This part ends a welding robot's forearm and holds a wrist body 106 mm wide, which bends ±115° about Z and needs 95 mm free behind the wrist centre, our datum, with X forward. At Z −62 seats a reducer (nose 74, flange 95, twelve M3 on 84 mm); at Z +62 a journal (66, flange 90, four M4 on 79 mm). A 60 mm square motor lies along Z at X −150, its sliding plate on four M5 at X ±12, Y ±41 from there, at Z −81.5. The forearm meets X −235 with a 33 mm spigot, four M8 on 44 mm, a 6 mm dowel at Z 37 and a 26 mm cable bore. Covers close Z ±102, each on M4 at X/Y 64/0, −4/±64, −155/±55 and −207/0. M5 screws hold a hose eye at X −146, Y 67, Z −19, a cable clip at X −92, Y −3, Z 70 and an earth lug at X −88, Y 36, Z 70; a 6 mm pin through the +Z cheek at X/Y 37.5/37.5 finds the bend's zero. Loads about the bend axis are 30 N m at rest and 74 N m in stops, and the roll drive twists the neck with up to 98 N m; 300 a year.

Belt, motor and wires need hollows on both sides, and the weight hangs at the end of an arm. A sand casting in A356 gives those hollows at 300 a year, with 1.5° of draft from a parting in the middle, and 1.1° in the −Z half of the motor's tunnel.

The gap is 110 mm, 2 mm clear on each side of the body, and ends 105 mm behind the centre with 10 mm radii. It lies across the mould's draw, so a sand core forms it. Each cheek is 7 mm thick where it is machined. Rims stand from there to Z ±102, about 5.5 mm thick at the edge and 7.5 mm at the root, and stiffen the cheeks.

Both round seats are bored through the cheeks, so the bend axis comes from machining and not from the mould. A tunnel of 70 x 65 mm lets the motor slide to tension its belt.

The neck is a block about 95 mm square. Its four M8 at 22 mm radius share the roll drive's 98 N m at 1.1 kN each; clamped with 15 kN, each holds 2.25 kN at a friction of 0.15. In a stop, 74 N m shared by twelve M3 at 42 mm radius is only 147 N each.

CAD program (CadQuery, mm):

```python
"""Wrist fork."""

import math
import cadquery as cq

CENTRE = ((0, 0),)
PITCH = {3: 0.5, 4: 0.7, 5: 0.8, 8: 1.25}  # ISO 261 coarse
DRAFT = 1.5  # degrees, but 1.1 in the -Z half of the motor's tunnel
STOCK = 3  # on most cast faces that are machined; the cheeks' seats have 2
LEAD_IN = 0.5
PIN = 6
PIN_HALF = 6.2


def polar(r, angle):
    return r * math.cos(math.radians(angle)), r * math.sin(math.radians(angle))


def ring(circle, count, start=0):
    return tuple(polar(circle / 2, start + 360 * k / count) for k in range(count))


def corners(x, y):
    return (x, y), (-x, y), (-x, -y), (x, -y)


def oblong(x, y, length, width, r):
    """The corner circles of a rounded rectangle."""
    return tuple((x + u, y + v, r) for u, v in corners(length / 2 - r, width / 2 - r))


def facing_x(x, y=0, z=0, way=1):
    return cq.Plane(origin=(x, y, z), xDir=(0, 1, 0), normal=(way, 0, 0))


def facing_y(y, x=0, z=0, way=1):
    return cq.Plane(origin=(x, y, z), xDir=(1, 0, 0), normal=(0, way, 0))


def facing_z(z, x=0, y=0, way=1):
    return cq.Plane(origin=(x, y, z), xDir=(1, 0, 0), normal=(0, 0, way))


def seat(floor, d, height, spots=CENTRE, lead_in=False):
    """Round cuts with a flat floor: a bore, a recess, a spot face or plain holes."""
    tool = cq.Workplane(floor).pushPoints(spots).circle(d / 2).extrude(height)
    if lead_in:
        foot = floor.origin + floor.zDir * (height - 2 * LEAD_IN)
        cone = cq.Solid.makeCone(d / 2 - LEAD_IN, d / 2 + LEAD_IN, 2 * LEAD_IN, foot, floor.zDir)
        tool = tool.union(cq.Workplane(obj=cone))
    return tool


def flat(floor, length, width, height, radius=10):
    """A milled face, with the cutter's radius in its corners."""
    field = cq.Sketch().rect(length, width).vertices().fillet(radius)
    return cq.Workplane(floor).placeSketch(field).extrude(height)


def tapped(face, spots, d, length=0, grip=0, through=0):
    """Tapped holes, on a plane that faces into the material."""
    pitch = PITCH[d]
    thread_depth = through + 2.5 * pitch if through else math.ceil(length - grip + 2 * pitch)
    return seat(face, d, math.ceil(thread_depth + 2 * pitch), spots)


REDUCER_OUTSIDE, REDUCER_FLANGE, REDUCER_NOSE = 95, 8, 74
REDUCER_DEPTH = 25.5  # of the pilot, below the seat
INPUT_END = 7.5  # how far the reducer's hollow input shaft stands out of its case
BELT_PITCH = 5
BELT_AT = 22.5  # from a motor's flange
PULLEY_WIDE, PULLEY_RECESS = 11, 4.5
BEND_TEETH = 30
BEND_BELT = 90
BEND_CENTRES = (BEND_BELT - BEND_TEETH) * BELT_PITCH / 2
MOTOR_PLATE = 5
MOTOR_PLATE_SPOTS = corners(12, 41)
PULLEY_FACE = -REDUCER_DEPTH - INPUT_END - PULLEY_WIDE + PULLEY_RECESS

COVER_SEAT = 5  # under the cover screws' heads
TUBE_SQUARE, TUBE_FLANGE, TUBE_SPIGOT, TUBE_BORE, SPIGOT = 46, 28, 33, 26, 4  # forearm tube: half its flange's width, flange thickness, spigot and cable bore diameters, spigot height
FORK_GAP = 55
FORK_SEAT = 62
FORK_HALF = 102
FORK_WALL = 7
FORK_OUTLINE = ((0, 0, 69), (-152, 0, 60))
FORK_CROTCH = -105
FORK_BACK = -235
MOTOR_5_Z = -FORK_SEAT - REDUCER_FLANGE + PULLEY_FACE + PULLEY_WIDE / 2 + BELT_AT
SIDE_SPOTS = ((64, 0), (-4, 64), (-155, 55), (-207, 0), (-155, -55), (-4, -64))
JOURNAL = 66
JOURNAL_FLANGE = (90, 5)
PAD_X, PAD_Y = -146, 67
CLIP_X, CLIP_Y, CLIP_Z = -92, -22, FORK_SEAT + 8
EARTH_X, EARTH_Y = -88, 36
ZERO_5_AT = (polar(53, 45),)  # under the far cover, a pin goes through the cheek into the wrist body


def outline(circles, inset=0, z=0):
    """The band drawn anticlockwise round circles (x, y, radius)."""
    circles = [(cq.Vector(x, y), r - inset) for x, y, r in circles]
    runs = []
    for (a, ra), (b, rb) in zip(circles, circles[1:] + circles[:1]):
        along = b - a
        angle = math.atan2(along.y, along.x) - math.acos((ra - rb) / along.Length)
        out = cq.Vector(math.cos(angle), math.sin(angle))
        runs.append((a + out * ra, b + out * rb))
    band = cq.Workplane("XY", origin=(0, 0, z)).moveTo(runs[0][0].x, runs[0][0].y)
    for (_, end), (onward, _) in zip(runs, runs[1:] + runs[:1]):
        band = band.lineTo(end.x, end.y).tangentArcPoint((onward.x, onward.y), relative=False)
    return band.close().val()


def mound(circles, start, end, edge=0, inset=0, draft=DRAFT):
    """That outline at z = start, drawn in by the draft up to z = end, where its edge is rounded."""
    height = abs(end - start)
    lean = height * math.tan(math.radians(draft))
    if len(circles) == 1:
        (x, y, r), = circles
        way = cq.Vector(0, 0, 1 if end > start else -1)
        return cq.Workplane(obj=cq.Solid.makeCone(r - inset, r - inset - lean, height, cq.Vector(x, y, start), way))
    body = cq.Workplane(obj=cq.Solid.makeLoft([outline(circles, inset, start), outline(circles, inset + lean, end)], True))
    if edge:
        body = body.faces(">Z" if end > start else "<Z").edges().fillet(edge)
    return body


def parted(circles, near, far, edge=0, inset=0):
    """A body drawn both ways from the mould's parting."""
    return mound(circles, 0, near, edge, inset).union(mound(circles, 0, far, edge, inset))


def grow(body, feature, r):
    """Adds a feature to a casting, with a fillet round its foot."""

    def at_foot(edge):
        middle = cq.Vertex.makeVertex(*edge.positionAt(0.5).toTuple())
        return all(part.val().distance(middle) < 0.01 for part in (body, feature))

    return body.union(feature).edges().filter(at_foot).fillet(r)


def fork_skin():
    """With both side pockets and the motor's tunnel."""
    rim = FORK_HALF + STOCK
    spread = FORK_HALF * math.tan(math.radians(DRAFT))
    skin = parted(FORK_OUTLINE, -rim, rim, inset=-spread)
    skin = grow(skin, parted(oblong(FORK_BACK + 27, 0, 62, 2 * TUBE_SQUARE + 3, 7), -TUBE_SQUARE - 1, TUBE_SQUARE + 1, 5), 6)  # neck
    skin = grow(skin, parted(oblong(PAD_X, PAD_Y - 4, 38, 16, 4), -36, 36, 2), 2)
    for side in (-1, 1):
        pocket = mound(FORK_OUTLINE, side * (rim + 1), side * (FORK_SEAT + 2), 4, FORK_WALL - 1.5)
        for x, y in SIDE_SPOTS:
            pocket = pocket.cut(mound([(x, y, 6.5)], side * FORK_SEAT, side * (rim + 2)))
        if side < 0:
            for y in (-48, 48):
                pocket = pocket.cut(mound(oblong(-BEND_CENTRES, y, 42, 28, 4), -FORK_SEAT, MOTOR_5_Z - STOCK))
        else:
            pocket = pocket.cut(mound(oblong(CLIP_X, CLIP_Y + 10, 20, 38, 6), FORK_SEAT, CLIP_Z + STOCK))
            pocket = pocket.cut(mound([(EARTH_X, EARTH_Y, 10)], FORK_SEAT, CLIP_Z + STOCK))
        skin = skin.cut(pocket)
    skin = skin.cut(mound(oblong(-BEND_CENTRES - 1, 0, 70, 65, 5), 0, -FORK_SEAT - 3, draft=-1.1))
    return skin.cut(mound([(-124, 36, 10), (-152, 0, 47), (-124, -36, 10)], 0, FORK_SEAT + 3, draft=-DRAFT))


def fork_gap(reach=80):
    return (
        cq.Workplane("XY", origin=(FORK_CROTCH, 0, 0))
        .box(reach - FORK_CROTCH, 2 * reach, 2 * FORK_GAP, centered=(False, True, True))
        .edges("|Y and <X")
        .fillet(10)
    )


FORK_CUTS = {
    "near rim": flat(facing_z(-FORK_HALF, -72, way=-1), 310, 160, STOCK, 25),
    "reducer 5 flange": seat(facing_z(-FORK_SEAT, way=-1), REDUCER_OUTSIDE + 3, 4),
    "reducer 5 seat": seat(facing_z(1 - FORK_GAP, way=-1), REDUCER_NOSE, 8, lead_in=True),
    "motor 5 seat": flat(facing_z(MOTOR_5_Z, -BEND_CENTRES, way=-1), 50, 97, STOCK, 8),
    "far rim": flat(facing_z(FORK_HALF, -72), 310, 160, STOCK, 25),
    "journal flange": seat(facing_z(FORK_SEAT), JOURNAL_FLANGE[0] + 3, 4),
    "journal seat": seat(facing_z(FORK_GAP - 1), JOURNAL, 8, lead_in=True),
    "clip pad": seat(facing_z(CLIP_Z, CLIP_X, CLIP_Y + 10), 50, STOCK),
    "earth pad": seat(facing_z(CLIP_Z, EARTH_X, EARTH_Y), 26, STOCK),
    "zero hole 5": seat(facing_z(FORK_SEAT - 8), PIN, 10, ZERO_5_AT),
    "dowel": seat(facing_x(FORK_BACK), PIN, PIN_HALF, ((0, 37),)),
    "neck": flat(facing_x(FORK_BACK, way=-1), 124, 124, 6, 25),
    "spigot seat": seat(facing_x(FORK_BACK + SPIGOT + 1, way=-1), TUBE_SPIGOT, SPIGOT + 1, lead_in=True),
    "cable way": seat(facing_x(FORK_BACK + 52, way=-1), TUBE_BORE, 47),
    "top pad": flat(facing_x(PAD_X + 22, PAD_Y + 11, way=-1), 22, 100, 44),
}
FORK_THREADS = {
    "reducer 5": tapped(facing_z(-FORK_SEAT), ring(84, 12), 3, through=7),
    "journal": tapped(facing_z(FORK_SEAT, way=-1), ring(79, 4, 45), 4, through=7),
    "motor 5 plate": tapped(facing_z(MOTOR_5_Z, -BEND_CENTRES), MOTOR_PLATE_SPOTS, 5, 14, MOTOR_PLATE),
    "neck": tapped(facing_x(FORK_BACK), ring(44, 4, 45), 8, 45, TUBE_FLANGE),
    "near cover": tapped(facing_z(-FORK_HALF), SIDE_SPOTS, 4, 12, COVER_SEAT),
    "far cover": tapped(facing_z(FORK_HALF, way=-1), SIDE_SPOTS, 4, 12, COVER_SEAT),
    "earth": tapped(facing_z(CLIP_Z, EARTH_X, EARTH_Y, -1), CENTRE, 5, through=CLIP_Z - FORK_GAP),
    "top clip": tapped(facing_y(PAD_Y, PAD_X, way=-1), ((0, -19),), 5, 12, 3),
    "inner clip": tapped(facing_z(CLIP_Z, CLIP_X, CLIP_Y + 19, -1), CENTRE, 5, 12, 3),
}

fork = fork_skin().cut(fork_gap())
for tool in (*FORK_CUTS.values(), *FORK_THREADS.values()):
    fork = fork.cut(tool)

result = fork
```
